A garden robot drives into its dock and charges through two of these, one per pole, at 21 V and 1.5 A.
Datum: the fixing screw's axis at the top of its plastic boss; x toward the dock, z up, mm.
- One 2.9 screw holds it, together with a ring terminal on top.
- A plastic rib between x 11 and 13 has a notch 10.3 wide, its floor at z 0, that can stop it turning.
- The dock's sprung finger arrives from ahead and rests on a surface at z 1, at about x 15, with 5 N. It may arrive up to 3 mm low.
- Free room ahead to x 30.
- Damp air, some rain, several dockings a day for years.
- Two per mower, 40,000 a year.

The dock brings the spring, so this part can be a plain stiff strip. Brass C260, 1 mm thick and 10 wide, is stamped and bent in one die, which suits 40,000 a year. Nickel plating keeps the rubbing face from tarnishing in damp air.

The strip lies flat to x 17, with its top at z 1 where the finger rests. Ahead of that, 7 mm are bent down by 30 degrees, a drop of 3.5 mm, so a finger that arrives 3 mm low rides up.

The width fits the rib's notch with 0.15 mm each side, so one screw is enough. When the finger presses on the very tip, 10.6 mm beyond the rib, the stress is 5 × 10.6 / 1.67 = 32 MPa, far below yield. Current is no concern: beside the 3.3 mm hole, 6.7 mm² carry 1.5 A.

The part in CadQuery (millimetres):

```python
"""Charging contact."""

import math
import cadquery as cq

SMALL_CLEAR = 3.3

BEND = math.radians(30)
CONTACT_LINE = [(-5, 0), (17, 0), (17 + 7 * math.cos(BEND), -3.5)]
THICK, WIDTH, RADIUS = 1, 10, 1.5


def make_contact():
    """A bent strip along x: its underside follows a line of (x, z), with that inner radius at the bend."""
    start, bend, end = CONTACT_LINE
    top_bend = (bend[0] + THICK * math.tan(BEND / 2), bend[1] + THICK)
    top = [
        (end[0] + THICK * math.sin(BEND), end[1] + THICK * math.cos(BEND)),
        top_bend,
        (start[0], start[1] + THICK),
    ]
    contact = (
        cq.Workplane("XZ")
        .polyline(CONTACT_LINE + top)
        .close()
        .extrude(WIDTH / 2, both=True)
        .edges(cq.selectors.NearestToPointSelector((bend[0], 0, bend[1])))
        .fillet(RADIUS)
        .edges(cq.selectors.NearestToPointSelector((top_bend[0], 0, top_bend[1])))
        .fillet(RADIUS + THICK)
    )
    hole = cq.Workplane("XY", origin=(0, 0, -1)).circle(SMALL_CLEAR / 2).extrude(3)
    return contact.cut(hole)


result = make_contact()
```
